- Lowest plate of a 13-inch quadcopter. It clamps four arm roots from below and carries the load.
- Datum: craft centre, x right, y to the nose, mm.
- M3 screws from below at (±15.25, ±15.25), (±34.65, ±34.65), (±16, ±43.5), (±17.5, 80.5) and (±11, -104).
- Video transmitter on top: M2 at (±10, -66) and (±10, -86).
- Two camera cheeks stand in it on tabs 2 mm thick and 4.6 mm long, centred at (±10.5, 81.5).
- Cooling fins reach 1 mm below its top face on both sides, at |x| from 19.2 to 31 and |y| up to |x| - 14.2. They must not touch.
- A 5 kg load is strapped underneath and pulls with 91 N at full thrust.
- Outdoor use, dry. 1,500 a year.

The plate has to join five groups of M3 screws and still leave a gap for the fins. I rout it from 3 mm 7075-T6, flat and in one piece, 197 mm long.

The sides draw in to a waist 35 mm wide, which leaves about 1.6 mm to the nearest fins. That is also the section to check. With its 10 mm window, 25 mm of width remains. If the whole 91 N hangs at the centre between the root bolts, 69.3 mm apart, the moment is 1,577 N mm and the stress 1,577 / 37.5 = 42 MPa, against a yield near 500 MPa. The arms above stiffen it further.

Five windows with 3 mm corners take out metal between the screw groups. M3 holes are 3.2 mm and M2 holes 2.2 mm. The cheek slots are 2.1 mm wide with round ends, as a cutter leaves them, and give the tabs 0.1 mm of play. Four spare M2 holes lie beside the transmitter.

The model, in FreeCAD:

```python
"""Bottom plate."""

import math

import FreeCAD as App
import Part
from FreeCAD import Vector

M2_HOLE = 2.2
M3_HOLE = 3.2
BOTTOM_T = 3
CHEEK_T = 2
STACK_PITCH = 30.5  # the standard M3 square of flight stacks
ROOT_BOLT = 49  # along the arm
MIDDLE_POST, NOSE_POST, TAIL_POST = (16, 43.5), (17.5, 80.5), (11, -104)
WAIST = (17.5, 5.5, 3)  # the plate is drawn in here, and the cooling fins hang beside it
BOTTOM_HALF = [
    (9, 85, 3), (13, 88, 2), (20.5, 88, 1.5), (20.5, 46, 4), (28, 41, 4), (39, 43, 6), (44, 34, 5), WAIST,
    (WAIST[0], -WAIST[1], WAIST[2]), (44, -34, 5), (39, -43, 6), (28, -41, 4), (20.5, -46, 4), (20.5, -66, 3), (13, -71, 3),
    (13, -90, 2), (18, -93, 2), (18, -109, 3), (7, -109, 3), (4, -106, 3),
]
BOTTOM_WINDOWS = ((0, 0, 10, 20), (0, 63, 26, 20), (0, 35, 20, 28), (0, -40, 20, 38), (0, -81, 13, 36))  # x, y, width, length
SPARE_HOLES = ((15.25, -63), (15.25, -95))
CAMERA_W = 19
CHEEK_X = (CAMERA_W + CHEEK_T) / 2
FOOT_TAB = (81.5, 4.6)
TAB_PLAY = 0.1
VTX_Y = -76
VTX_PITCH = 20


def polar(radius, angle):
    return radius * math.cos(math.radians(angle)), radius * math.sin(math.radians(angle))


def pair(point):
    return [(-point[0], point[1]), tuple(point)]


def four(point):
    x, y = point
    return [(-x, y), (x, y), (x, -y), (-x, -y)]


def across(half):
    """A right half and its mirror image, as one list of corners."""
    return half + [(-x, y, r) for x, y, r in reversed(half)]


def outline(corners):
    """A face through corners (x, y, radius)."""
    points = [Vector(x, y, 0) for x, y, r in corners]
    arcs = []
    for i, corner in enumerate(corners):
        point, radius = points[i], corner[2]
        back = (points[i - 1] - point).normalize()
        ahead = (points[(i + 1) % len(points)] - point).normalize()
        inward = (back + ahead).normalize()
        half_angle = back.getAngle(ahead) / 2
        setback = radius / math.tan(half_angle)
        arcs.append((
            point + back * setback,
            point + inward * (radius / math.sin(half_angle) - radius),
            point + ahead * setback,
        ))
    edges = []
    for i, arc in enumerate(arcs):
        edges.append(Part.Arc(*arc).toShape())
        edges.append(Part.LineSegment(arc[2], arcs[(i + 1) % len(arcs)][0]).toShape())
    return Part.Face(Part.Wire(edges))


STACK_HOLES = four((STACK_PITCH / 2, STACK_PITCH / 2))
ROOT_HOLES = four(polar(ROOT_BOLT, 45))
MIDDLE_POSTS = four(MIDDLE_POST)
END_POSTS = pair(NOSE_POST) + pair(TAIL_POST)
VTX_HOLES = four((VTX_PITCH / 2, VTX_PITCH / 2))


def windows(rows):
    return [
        outline([(x + dx, y + dy, 3) for dx, dy in four((width / 2, length / 2))])
        for x, y, width, length in rows
    ]


def tab_slots(tab):
    """Two slots for the cheeks' tabs, whose corners stop in the round ends."""
    y, length = tab
    width = CHEEK_T + TAB_PLAY
    in_the_ends = math.sqrt(width ** 2 - CHEEK_T ** 2)
    r = width / 2
    h = (length + TAB_PLAY - in_the_ends) / 2
    slots = []
    for x, y in pair((CHEEK_X, y)):
        a, b = Vector(x + r, y - h, 0), Vector(x + r, y + h, 0)
        c, d = Vector(x - r, y + h, 0), Vector(x - r, y - h, 0)
        slots.append(Part.Face(Part.Wire([
            Part.LineSegment(a, b).toShape(),
            Part.Arc(b, Vector(x, y + h + r, 0), c).toShape(),
            Part.LineSegment(c, d).toShape(),
            Part.Arc(d, Vector(x, y - h - r, 0), a).toShape(),
        ])))
    return slots


plate = outline(across(BOTTOM_HALF)).extrude(Vector(0, 0, BOTTOM_T))

cutouts = []
for x, y in STACK_HOLES + ROOT_HOLES + MIDDLE_POSTS + END_POSTS:
    cutouts.append(Part.makeCylinder(M3_HOLE / 2, BOTTOM_T, Vector(x, y, 0)))
for x, y in [(x, y + VTX_Y) for x, y in VTX_HOLES] + pair(SPARE_HOLES[0]) + pair(SPARE_HOLES[1]):
    cutouts.append(Part.makeCylinder(M2_HOLE / 2, BOTTOM_T, Vector(x, y, 0)))
for face in windows(BOTTOM_WINDOWS) + tab_slots(FOOT_TAB):
    cutouts.append(face.extrude(Vector(0, 0, BOTTOM_T)))

result = plate.cut(cutouts)
Part.show(result)
```
